- Cover of a bottom-opening wafer pod. Contents must be visible.
- Datum: port face z = 0, centre.
- Port guides: 283.2 x 292.7 (x, y).
- Door: 261.5 x 271, R13.5, top z = 20.7, sides leaning in 1°; two notches in its −y edge, 5 wide at x = ±111, in to y = −132.5 and down to z = 16.8; must centre within 0.3 and not fit reversed.
- Gasket lip: top z = 20.7 on a line 251 x 260.5, R11; bend it 0.9.
- Four latch tongues: 24 wide at x = ±65.5, underside z = 11.3, reaching y = ±144.5; flat to 138.5, then ramped; 5 mm fork slot.
- Cassette: x ±104, but ±117 at its mouth flange, from y = 97.5 on; y −112 to 103, top z = 223.7.
- M4 x 12 screws: flange (±41, ±41), z = 269; handles x = ±137.5, y = ±100, z = 168; hold-down (±14, 20), z = 237; retainer feet (±72, 120.5), z = 43.5.
- Retainer frame's head: x ±58, front face y = 113.5, top z = 243; has no screws and must be kept at the far (+y) wall.
- Handle sockets, over the screw bosses: 21.6 x 14.6 (y, z) at the mouth, x = ±126, narrowing outward by 1° a side.
- Fingers need 17 behind grips whose inner faces are at x = ±137.5.
- 100 N at flange or one handle; 60 °C washes. 8,000 a year.

Clear PC shows the cassette and stands the washes. The dome is one moulding, fed through the roof, with 3.5 walls and 1 degree of draft; two slides form the handle bosses. The outer ribs on the near shelf stand at x = ±48, 2.5 mm to the side of the latch pockets. At x = ±61 they would hang 2.5 mm out over the pockets and would not leave the mould, since the ledges bar the way from below.

The skirt carries the door. It has two walls, 2.5 and 2.75, tied by 1.8 ribs, within 282.5 x 292. Latch pockets are open above and to the outside, down to ledges 2.5 thick. The flat of each tongue bears on the first 2.4 mm, right over the inner wall, and a 3 mm divider stands in its fork. The pockets lie outside the seal.

Under the shelf a narrow bead ends at z = 19.8, which bends the lip by 0.9. Eight tapered pads centre the door within about 0.25, and two keys keep it from going in reversed.

Between the end hoops the sides are drawn in, which leaves 19 mm behind the grips. Each handle boss has an upright fin to take the lift. All screw holes are blind, so none is a leak.

The part in FreeCAD (millimetres):

```python
"""Dome."""

import FreeCAD as App
import Part
from FreeCAD import Vector
from math import radians, tan

WALL, RIB, DRAFT, LEAST_DRAFT, PLAY = 2.5, 1.8, 1, 0.6, 0.3
LEAN = tan(radians(DRAFT))
SCREW_D = 4
TAP_DRILL, TAP_DEPTH, DRILL_DEPTH, HOLE_DEPTH, BOSS_D = 3.3, 10.6, 11.8, 13, 8.5
SPRUE_D = 4.4
DOME_SPRUE = (0, -14)
RIM_W, RIM_D, RIM_R = 282.5, 292, 22.5
DOOR_W, DOOR_D, DOOR_R, DECK_Z = 261.5, 271, 13.5, 20.7
DOME_W, DOME_D, DOME_R, DOME_WALL = 256, 265, 20, 3.5
SHELF_Z, SKIRT_Z, SHELF_FALL, ROOF_Z, ROOF_R = 21.5, 24.5, 0.4, 254, 10
HOOP_Y, WAIST_W, WAIST_Z = 72, 242, 252
PANEL_W, PANEL_Z, PANEL_DEEP = 160, 57, 6
DOOR_GAP, SKIRT_WALL = 0.75, 2.75
LEAD_IN, PAD = 1.5, 0.55  # the skirt's mouth catches the door, and tapered pads centre it within 0.25
FLUTE_W, FLUTE_Y, FLUTE_Z = 8, 119, 60  # two flutes in the far wall carry the retainer frame's bosses
END_RIBS, SIDE_RIBS = (-109, -24.5, 0, 24.5, 109), (-105, -70, -35, 0, 35, 70, 105)
POCKET_X, POCKET_W, DIVIDER = 65.5, 26, 3
KEY_X, KEY_W = 111, 3
LEDGE_RIB, SHELF_RIB, LEDGE_GUSSET, ROOF_GUSSET, PANEL_RIB = (44, 86), (48, 39), (15.5, 27), (68, 243), (34.5, 115)  # x, and the z where each ends; the shelf's ribs stand clear of the latch pockets
FLANGE_Z = 269
FLANGE_SCREW = 41
HANDLE_X, HANDLE_Y, HANDLE_Z, HANDLE_BOSS = 126, 100, 168, 11.5
BLOCK_H = 19
HANDLE_WALL = 2.2
PLATE_Z = 11.3
PLATE_T = 3
SEAL_W, SEAL_D, SEAL_R = 251, 260.5, 11
GROOVE_Z = PLATE_Z + PLATE_T + WALL
SQUEEZE = 0.9
CASSETTE_H = 203
SLOT_X = 100.7
HOLD_Y = 20
HOLD_Z = 237
HOLD_SCREW = 14
BUMPER_Y, BUMPER_GAP = (-20, 60), 1.8
FRAME_X = 52.5
FRAME_Y = 113.5
FRAME_Z = 41
FRAME_TOP = 243
FRAME_SCREW = (72, 120.5)
X, Y, Z = Vector(1, 0, 0), Vector(0, 1, 0), Vector(0, 0, 1)


def edges_at(part, z):
    return [e for e in part.Edges if abs(e.CenterOfMass.z - z) < 0.01]


def both(*points):
    """The points and their mirror images across x = 0."""
    return [(side * x, *rest) for x, *rest in points for side in (-1, 1)]


def mirrored(half):
    """A symmetric outline from its right half."""
    return [*half, *((-x, *rest) for x, *rest in reversed(half) if x)]


def rounded(w, d, r):
    """The corners of a rounded rectangle: x, y and radius."""
    return mirrored([(w / 2, -d / 2, r), (w / 2, d / 2, r)])


def outline(corners, inset, z):
    """A closed wire at a height through sharp or rounded corners, drawn in by inset."""
    count = len(corners)
    turns = []
    for i, (x, y, r) in enumerate(corners):
        x0, y0, _ = corners[i - 1]
        x1, y1, _ = corners[(i + 1) % count]
        before = Vector(y0 - y, x - x0, 0).normalize()
        after = Vector(y - y1, x1 - x, 0).normalize()
        inward = before + after
        centre = Vector(x, y, z) + inward * ((r or inset) / (1 + before.dot(after)))
        radius = r - inset if r else 0
        inward.normalize()
        turns.append((centre - before * radius, centre - inward * radius, centre - after * radius))
    edges = []
    for i, (start, middle, end) in enumerate(turns):
        if corners[i][2]:
            edges.append(Part.Arc(start, middle, end).toShape())
        edges.append(Part.LineSegment(end, turns[(i + 1) % count][0]).toShape())
    return Part.Wire(edges)


def drafted(corners, z, end, draft=DRAFT, inset=0):
    """A solid from height z to end that narrows with draft."""
    narrowed = inset + abs(end - z) * tan(radians(draft))
    return Part.makeLoft([outline(corners, inset, z), outline(corners, narrowed, end)], True, True)


def block(w, d, x, y, z, end, draft=DRAFT):
    """A rectangular block centred on x, y, from height z to end, that narrows with draft."""
    height = abs(end - z)
    n = height * tan(radians(draft))
    wedge = Part.makeWedge(-w / 2, 0, -d / 2, n - d / 2, n - w / 2, w / 2, height, d / 2, d / 2 - n, w / 2 - n)
    wedge.Placement = App.Placement(Vector(x, y, z), App.Rotation(X, 90 if end > z else -90))
    return wedge


def placed(shape, places):
    """Copies of a shape at the places."""
    return [shape.transformed(p.toMatrix()) for p in places]


def wall_y(z):
    """The inside of the dome's end walls at a height."""
    return DOME_D / 2 - DOME_WALL - (z - SHELF_Z) * LEAN


def seal_band(inner, outer, z, end, draft):
    """A closed band between two offsets of the sealing line."""
    line = rounded(SEAL_W, SEAL_D, SEAL_R)
    return drafted(line, z, end, draft, -outer).cut(drafted(line, z, end, -draft, -inner))


def screw_hole(tapped, depth=HOLE_DEPTH):
    """A blind hole down from the origin: cored with draft, then drilled and tapped M4."""
    hole = Part.makeCone(TAP_DRILL / 2 - depth * tan(radians(LEAST_DRAFT)), TAP_DRILL / 2, depth, Vector(0, 0, -depth))
    if tapped:
        hole = hole.fuse([
            Part.makeCylinder(TAP_DRILL / 2, DRILL_DEPTH, Vector(0, 0, -DRILL_DEPTH)),
            Part.makeCylinder(SCREW_D / 2, TAP_DEPTH, Vector(0, 0, -TAP_DEPTH)),
        ]).removeSplitter()
    return hole


FLANGE_TAPS = [App.Placement(Vector(x, y, FLANGE_Z), App.Rotation()) for x, y in both((FLANGE_SCREW, -FLANGE_SCREW), (FLANGE_SCREW, FLANGE_SCREW))]
HANDLE_TAPS = [
    App.Placement(Vector(), App.Rotation(Z, a)) * App.Placement(Vector(HANDLE_X + HANDLE_BOSS, y, HANDLE_Z), App.Rotation(Y, 90))
    for a in (0, 180) for y in (-HANDLE_Y, HANDLE_Y)
]
FRAME_TAPS = [App.Placement(Vector(x, y, FRAME_Z + WALL), App.Rotation(X, 180)) for x, y in both(FRAME_SCREW)]
HOLD_TAPS = [App.Placement(Vector(x, y, HOLD_Z), App.Rotation(X, 180)) for x, y in both((HOLD_SCREW, HOLD_Y))]


def sprue_stub(height):
    """What stays of a sprue."""
    return Part.makeCone(SPRUE_D / 2, SPRUE_D / 2 - height * LEAN, height)


def dome_envelope(inset):
    """The dome's form, drawn in by inset: two end hoops, a waist, the sunk card panel in the near wall, and the flutes in the far one."""
    corners = mirrored([(DOME_W / 2 - 20, HOOP_Y, 0), (DOME_W / 2, HOOP_Y + 15, 0), (DOME_W / 2, DOME_D / 2, DOME_R)])
    hoop = drafted(corners, SHELF_Z, ROOF_Z - inset, DRAFT, inset)
    hoop = hoop.makeFillet(ROOF_R - inset, edges_at(hoop, ROOF_Z - inset))
    waist = block(WAIST_W - 2 * inset, DOME_D / 2 + HOOP_Y, 0, 0, SHELF_Z, WAIST_Z - inset)
    waist = waist.makeFillet(ROOF_R - inset, [e for e in edges_at(waist, WAIST_Z - inset) if abs(e.CenterOfMass.x) > 1])
    body = waist.fuse([hoop, hoop.rotated(Vector(), Z, 180)]).removeSplitter()
    floor = PANEL_DEEP - wall_y(PANEL_Z) - DOME_WALL
    x = PANEL_W / 2
    panel = mirrored([(x + 20, floor - 20, 0), (x, floor, 3)])
    body = body.cut(drafted(panel, PANEL_Z - inset, PANEL_Z - inset + ROOF_Z, -DRAFT, -inset))
    flute = drafted(rounded(FLUTE_W, 30, 2), FLUTE_Z - inset, FLUTE_Z - inset + ROOF_Z, -DRAFT, -inset)
    return body.cut([flute.translated(Vector(x, y, 0)) for x, y in both((FRAME_SCREW[0], FLUTE_Y + 15))])


def latch_pockets():
    """Four pockets, open from above, through the skirt down to the ledges."""
    inner = DOOR_D / 2 + DOOR_GAP - 0.4
    return [block(POCKET_W, 20, x, y, PLATE_Z, SKIRT_Z, -3) for x, y in both((POCKET_X, -inner - 10), (POCKET_X, inner + 10))]


tapped = True

opening = (DOOR_W + 2 * DOOR_GAP, DOOR_D + 2 * DOOR_GAP, DOOR_R + DOOR_GAP)
rim, mouth = rounded(RIM_W, RIM_D, RIM_R), rounded(*opening)

# Double-walled skirt with cross ribs
z = SKIRT_Z - SHELF_FALL
dome = Part.makeLoft([outline(rim, 0, 0), outline(rim, z * LEAN, z), outline(rim, RIM_R - 0.5, SKIRT_Z)], True, True)
dome = dome.makeFillet(2, edges_at(dome, z))
dome = dome.cut(drafted(mouth, 0, SHELF_Z))
ribs = [block(RIB, RIM_D, x, 0, 0, SHELF_Z, -LEAST_DRAFT) for x in END_RIBS]
ribs += [block(RIM_W, RIB, 0, y, 0, SHELF_Z, -LEAST_DRAFT) for y in SIDE_RIBS]
ribs += [block(POCKET_W + 2 * WALL, RIM_D, x, y, 0, SHELF_Z, -LEAST_DRAFT) for x, y in both((POCKET_X, 0))]
hollow = drafted(rim, 0, SHELF_Z, LEAST_DRAFT, WALL)
hollow = hollow.cut([drafted(mouth, 0, SHELF_Z, -LEAST_DRAFT, -SKIRT_WALL), *ribs])
dome = dome.cut(hollow)

# The mouth's lead-in, and the centring pads behind the cross ribs
dome = dome.cut(drafted(mouth, 0, 4, 25, -LEAD_IN))
x, y = (size / 2 - SHELF_Z * LEAN - PAD + 1.2 for size in opening[:2])
pads = [block(2.4, 5, px, py, SHELF_Z, SHELF_Z - 19, 3) for px, py in both((x, -SIDE_RIBS[-1]), (x, SIDE_RIBS[-1]))]
pads += [block(5, 2.4, px, py, SHELF_Z, SHELF_Z - 19, 3) for px, py in both((END_RIBS[-2], -y), (END_RIBS[-2], y))]
dome = dome.fuse(pads).removeSplitter()

# Latch pockets: a ledge, cored from below, and a divider for the forked tongue
dome = dome.cut(latch_pockets())
gap = RIM_D / 2 - WALL - opening[1] / 2 - SKIRT_WALL
y = (RIM_D - 2 * WALL - gap) / 2
step = (POCKET_W + DIVIDER) / 4
dome = dome.cut([
    block((POCKET_W - DIVIDER) / 2, gap, px, py, 0, PLATE_Z - WALL)
    for px, py in both(*((POCKET_X + dx, side * y) for dx in (-step, step) for side in (-1, 1)))
])
y = (RIM_D - 9.6) / 2
dome = dome.fuse([block(DIVIDER, 8.5, px, py, PLATE_Z, PLATE_Z + 4) for px, py in both((POCKET_X, -y), (POCKET_X, y))]).removeSplitter()

# Shell and sealing bead
dome = dome.fuse(dome_envelope(0)).removeSplitter()
foot = App.BoundBox(-DOME_W / 2 - 1, -DOME_D / 2 - 1, SKIRT_Z - 1, DOME_W / 2 + 1, DOME_D / 2 + 1, SKIRT_Z + 1)
dome = dome.makeFillet(1.5, [e for e in dome.Edges if foot.isInside(e.BoundBox)])
dome = dome.cut(dome_envelope(DOME_WALL))
added = [seal_band(-RIB / 2, RIB / 2, SHELF_Z, DECK_Z - SQUEEZE, 17)]

# Two keys meet notches in the door, which then goes in one way only
added += [block(KEY_W, 3.4, x, y, SHELF_Z, GROOVE_Z + 0.5) for x, y in both((KEY_X, -DOOR_D / 2))]
dome = dome.fuse(added).removeSplitter()

# Near wall: ribs on the panel's ledge and on the shelf; gussets and ribs inside
added = []
for (x, end), y, z, depth in (
    (LEDGE_RIB, 0.5, PANEL_Z, 7.5), (SHELF_RIB, -5, SKIRT_Z - 1, 7.5),
    (LEDGE_GUSSET, PANEL_DEEP - 4, PANEL_Z - 2, 7), (ROOF_GUSSET, PANEL_DEEP + 4, ROOF_Z - 2, 10),
):
    added += [block(2.6, depth, px, py, z, end) for px, py in both((x, y - wall_y(z)))]
x, end = PANEL_RIB
length = ROOF_Z - 3 - end
panel_wall = App.Placement(Vector(0, PANEL_DEEP - wall_y(end) - 0.2, end), App.Rotation(X, -90 - DRAFT))
for px, py in both((x, -length / 2)):
    added += placed(block(3.4, length, px, py, 0, 1.6, 40), [panel_wall])
dome = dome.fuse(added).removeSplitter()

# Roof: flange bosses on two rails, and the sprue's stub under the flange's hollow
height = FLANGE_Z - WAIST_Z
added = [block(2.2, 2 * FLANGE_SCREW + 24, x, y, WAIST_Z, WAIST_Z + 8) for x, y in both((FLANGE_SCREW, 0))]
added += placed(Part.makeCone(BOSS_D / 2 + 0.35, BOSS_D / 2, height, Vector(0, 0, -height)), FLANGE_TAPS)
added.append(sprue_stub(height).translated(Vector(*DOME_SPRUE, WAIST_Z)))
dome = dome.fuse(added).removeSplitter()
dome = dome.cut(placed(screw_hole(tapped, height), FLANGE_TAPS))

# Handle bosses, with a fin that takes the lift
height = HANDLE_BOSS + 2
boss = Part.makeCone(BOSS_D / 2 + 0.25, BOSS_D / 2 + 0.25 - height * LEAN, height, Vector(0, 0, -height))
boss = boss.fuse(block(BLOCK_H - 2 * HANDLE_WALL - PLAY, 2.4, 0, 0, -height, 0)).removeSplitter()
dome = dome.fuse(placed(boss, HANDLE_TAPS)).removeSplitter()

# Under the roof: bumpers over the cassette's side walls, and two ribs that keep the retainer frame's head at the wall
added = [
    block(13, 2.4, x, y, WAIST_Z - 2, DECK_Z + CASSETTE_H + BUMPER_GAP)
    for x, y in both(*((SLOT_X + 1.5, y) for y in BUMPER_Y))
]
added += [block(14, 2.4, x, y, ROOF_Z - 2, FRAME_TOP - 8) for x, y in both((FRAME_X - 2, FRAME_Y - 1.2))]

# Bosses for the retainer frame's feet and the hold-down
for taps, height in ((FRAME_TAPS, FLUTE_Z - FRAME_Z - WALL), (HOLD_TAPS, WAIST_Z - HOLD_Z)):
    added += placed(Part.makeCone(BOSS_D / 2 + 0.25, BOSS_D / 2, height - 2, Vector(0, 0, 2 - height)), taps)
dome = dome.fuse(added).removeSplitter()
dome = dome.cut(placed(screw_hole(tapped), HANDLE_TAPS + FRAME_TAPS + HOLD_TAPS))

result = dome
Part.show(result)
```
